A warehouse robot's wheel and castor arms swing on 20 mm pins, and each pin's outer end needs a support standing on the steel floor plate. Taking the pin's axis as datum, the floor plate's top is 27 mm below; it has a slot 30.4 mm long and 10 mm deep centred under the axis, whose width can follow the support. A 4 mm keeper plate lies against the outer face and engages a slot in the pin; its two M5 screws sit 13 mm either side of the axis and 16 mm above it. The pin pushes up with as much as 2.5 kN and must stay in line with a second bore in the side rail. The halls are dry, and 800 are needed a year.

The support has to hold a bore in line with another one, on a frame that moves when it is welded. I make it a 12 mm plate of S235, laser-cut and welded to the floor, and ream its 20 mm hole together with the rail's afterwards. The model shows the hole finished; the laser cuts it and the rail's to 18 mm, which leaves 1 mm all round to core-drill and ream.

A 30 mm tab, 8 mm deep, drops into the floor's slot and places the lug before welding; it ends 2 mm short of the underside. The plate is 48 mm wide. Beside the hole that leaves (48 − 20) × 12 = 336 mm², so 2.5 kN gives 7 MPa. The size comes from the keeper instead: its screws need metal round them, so the plate rises 26 mm above the axis. Its 12 mm of thread is more than an M5 screw needs. The top corners are rounded to 8 mm.

The model, in CadQuery:

```python
"""Pivot lug. y is the height above the hall's floor: the pin's axis lies at y = 62, the floor plate's top at y = 35."""

import cadquery as cq

SIDES = (-1, 1)  # left, right
GROUND = 25
PAD_T = 12
PIVOT_Z = 62
PIVOT_D = 20
PIVOT_LUG_W = 48
PIVOT_LUG_TOP = 88
KEEPER_SCREWS = [(side * 13, 16) for side in SIDES]
FLOOR_T = 10
TAB_L = 30
TAB_H = 8
FLOOR_Z = GROUND + FLOOR_T

LUG_EYE, LUG_KEEPER_SCREWS = (0, PIVOT_Z), [(u, PIVOT_Z + v) for u, v in KEEPER_SCREWS]

lug = (
    cq.Workplane("XY")
    .center(0, (FLOOR_Z + PIVOT_LUG_TOP) / 2)
    .rect(PIVOT_LUG_W, PIVOT_LUG_TOP - FLOOR_Z)
    .extrude(PAD_T)
    .edges("|Z and >Y")
    .fillet(8)
)
tab = cq.Workplane("XY").center(0, FLOOR_Z - TAB_H / 2).rect(TAB_L, TAB_H).extrude(PAD_T)
eye = cq.Workplane("XY").pushPoints([LUG_EYE]).circle(PIVOT_D / 2).extrude(PAD_T)
keeper_screws = cq.Workplane("XY").pushPoints(LUG_KEEPER_SCREWS).circle(5 / 2).extrude(PAD_T)

result = lug.union(tab).cut(eye).cut(keeper_screws)
```
